Twenty a year, four per machine. Each wheel unit of a walking trainer hangs under a rounded corner of a steel tube frame, on a flat aluminium carrier 8 mm thick. The tube's wall is only 2 mm. Design the piece between tube and carrier; the carrier must come off from below.

Take the centre of the frame's corner as datum. The tube is 20 mm wide and runs on a radius of 325 mm from 0° to 90°. At the 90° end a straight tube, centred on X = −10, runs back toward the datum line as far as Y = 65. The carrier has six 6.6 mm holes: at (−10, 80) and (−10, 215), and on radius 325 at 4°, 32°, 60° and 88°. Its M6 screws stand 6 mm out of its upper face.

The wheel pushes up with 800 N and sideways with 300 N. Keep the piece under 12 mm thick, for floor clearance.

A 2 mm tube wall gives an M6 screw only two turns of thread, so this piece supplies the thread and a flat seat. It is 8 mm S235 plate, which welds to the frame. The screws reach 6 mm into it, one diameter, and their tips stay 2 mm short of the tube.

Its shape follows the tubes: an arc from radius 315 to 335 mm, and a straight leg 20 mm wide. Nothing stands out beside the tube, and each M6 hole keeps 7 mm of metal on both sides. The wheel's upward load passes straight through the plate into the tube, so the screws mainly hold the sideways force and the unit's own weight.

Laser cutting gives this curved outline without a tool. The six holes are drilled in a jig and tapped right through.

The model, in build123d:

```python
"""Seat ring. The origin is the middle of the platform, halfway up the plate; the centre of the frame's corner lies at (235, 220)."""

import math
from build123d import *

HALF, SIDE, CORNER_R = 570, 220, 335  # half the width, half a straight side, radius of the corners
TUBE = 20
TIP_X = 215
TIP_Y = 285
PLATE_T = 8
PITCH = {3: 0.5, 4: 0.7, 5: 0.8, 6: 1, 8: 1.25, 10: 1.5}
PZ = (0, 0, 1)
BELOW = (Align.CENTER, Align.CENTER, Align.MAX)
CUT = Mode.SUBTRACT


def polar(r, angle, centre=(0, 0)):
    return centre[0] + r * math.cos(math.radians(angle)), centre[1] + r * math.sin(math.radians(angle))


def frame(origin, z, x=None):
    return Location(Plane(origin, x_dir=x, z_dir=z))


def seats(points, way):
    """Places on a face; way points out of it, to where drill and screw come from."""
    return [frame(p, way) for p in points]


def level(points, z, way=PZ):
    return seats([(*p, z) for p in points], way)


def drill(places, d, depth):
    with Locations(*places):
        Cylinder(d / 2, depth, align=BELOW, mode=CUT)


def tap(places, m, depth, blind=False):
    drill(places, m, depth)
    if blind:
        drill(places, m - PITCH[m], depth + 2 * PITCH[m])


def rounded(points):
    """A face through corners (x, y) or (x, y, radius), counter-clockwise or not."""
    face = Face(Wire.make_polygon([p[:2] for p in points]))
    for p in points:
        if len(p) > 2:
            face = face.fillet_2d(p[2], [min(face.vertices(), key=lambda v: math.dist((v.X, v.Y), p[:2]))])
    return face if face.normal_at().Z > 0 else -face


MID = TUBE / 2
ARC = (HALF - CORNER_R, SIDE)  # centre of a corner
REAR = SIDE + CORNER_R
TIP_RAIL = TIP_X + MID
GUARD_END = SIDE + 2
GUARD_SCREWS = [(TIP_RAIL, TIP_Y + 15), (TIP_RAIL, TIP_Y + 150), *[polar(CORNER_R - MID, a, ARC) for a in (4, 32, 60, 88)]]


def guard_corner(radius):
    """A quarter disc of that radius about the corner's centre, less a strip 2 mm wide along its 0° side."""
    with BuildSketch() as corner:
        with Locations(ARC):
            Circle(radius)
        add(rounded([(ARC[0], GUARD_END), (2 * HALF, GUARD_END), (2 * HALF, 2 * HALF), (ARC[0], 2 * HALF)]), mode=Mode.INTERSECT)
    return corner.sketch


with BuildPart() as ring:
    with BuildSketch(Plane.XY.offset(-PLATE_T / 2)):
        add(guard_corner(CORNER_R))
        add(guard_corner(CORNER_R - TUBE), mode=CUT)
        add(rounded([(TIP_X, TIP_Y), (ARC[0], TIP_Y), (ARC[0], REAR), (TIP_X, REAR - TUBE)]))
    extrude(amount=PLATE_T)
    tap(level(GUARD_SCREWS, PLATE_T / 2), 6, PLATE_T)

result = ring.part
```
